Close the pressure end of a 25 mm air cylinder, two per machine, 1,200 a year.

Measured from the cylinder body's end face, the seat is 28 mm in diameter and 20 mm deep, with a shoulder at its bottom where the bore narrows to 27 mm. A 28 x 1.2 retaining ring sits in a groove whose inner flank is 3.4 mm deep. The cap therefore has 16.6 mm between ring and shoulder. Pressure is 7 bar, from 5 to 60 °C. The piston stops 8 mm short of the shoulder and never touches the cap.

Sealing is by a stock O-ring, 24.5 mm inside with 2 mm cord. It must not leak past any seam in its groove. The cap comes out again for service.

At 7 bar the cap pushes on its ring with 0.7 x 616 = 431 N, which a glass-filled plastic carries easily. So it is moulded in PBT-GF30, and only the O-ring groove is turned afterwards, because a parting line across it would leak.

The groove is 2.7 wide with a 24.8 mm floor. That leaves 1.6 mm for the 2 mm cord, a squeeze of 20 percent.

The cap is 16.5 mm long, 0.1 less than its room. A solid plug would sink as it cools, so the outside is hollowed to 20 mm diameter, down to a 3.5 mm floor, with two crossed 2 mm ribs. Even without the ribs the floor sees only about 0.75 x 0.7 x 10² / 3.5² = 4 MPa. The outside starts at 27.85 mm and has 0.8 degrees of draft, so it leaves the mould toward the piston end.

The part in CadQuery (millimetres):

```python
"""Head cap."""

import math
import cadquery as cq

EDGE_BREAK = 0.2
CAP_SEAT_D = 28
ORING_DEPTH = 1.6
ORING_GROOVE_W = 2.7
CAP_ORING_AT = 4
CAP_D, CAP_HOLLOW_D, CAP_RIB = 27.85, 20, 2
CAP_L, CAP_FLOOR, CAP_DRAFT, CAP_FILLET = 16.5, 3.5, 0.8, 0.8


def turned(outline):
    """A piece revolved about z from its half section of (radius, z)."""
    return cq.Workplane("XZ").polyline(outline).close().revolve(360, (0, 0), (0, 1))


def groove(outer_d, floor_d, at, width):
    """A ring groove as corners of a half section, in rising z."""
    return [(outer_d / 2, at), (floor_d / 2, at), (floor_d / 2, at + width), (outer_d / 2, at + width)]


def head_cap_moulding():
    """z = 0 faces the piston; the ribbed hollow faces outward."""
    r = CAP_D / 2
    blank = turned([(0, 0), (r - EDGE_BREAK, 0), (r, EDGE_BREAK), (r - (CAP_L - EDGE_BREAK) * math.tan(math.radians(CAP_DRAFT)), CAP_L), (0, CAP_L)])
    hollow = (
        cq.Sketch()
        .circle(CAP_HOLLOW_D / 2)
        .rect(CAP_D, CAP_RIB, mode="s")
        .rect(CAP_RIB, CAP_D, mode="s")
    )
    pockets = (
        cq.Workplane("XY", origin=(0, 0, CAP_L))
        .placeSketch(hollow)
        .extrude(CAP_FLOOR - CAP_L, taper=CAP_DRAFT)
    )
    reach = CAP_HOLLOW_D / 2 + 1
    return (
        blank.cut(pockets)
        .edges(cq.selectors.BoxSelector((-reach, -reach, CAP_FLOOR - 0.1), (reach, reach, CAP_L - 0.1)))
        .fillet(CAP_FILLET)
    )


moulding = head_cap_moulding()
result = moulding.cut(turned(groove(CAP_SEAT_D, CAP_SEAT_D - 2 * ORING_DEPTH, CAP_ORING_AT, ORING_GROOVE_W)))
```
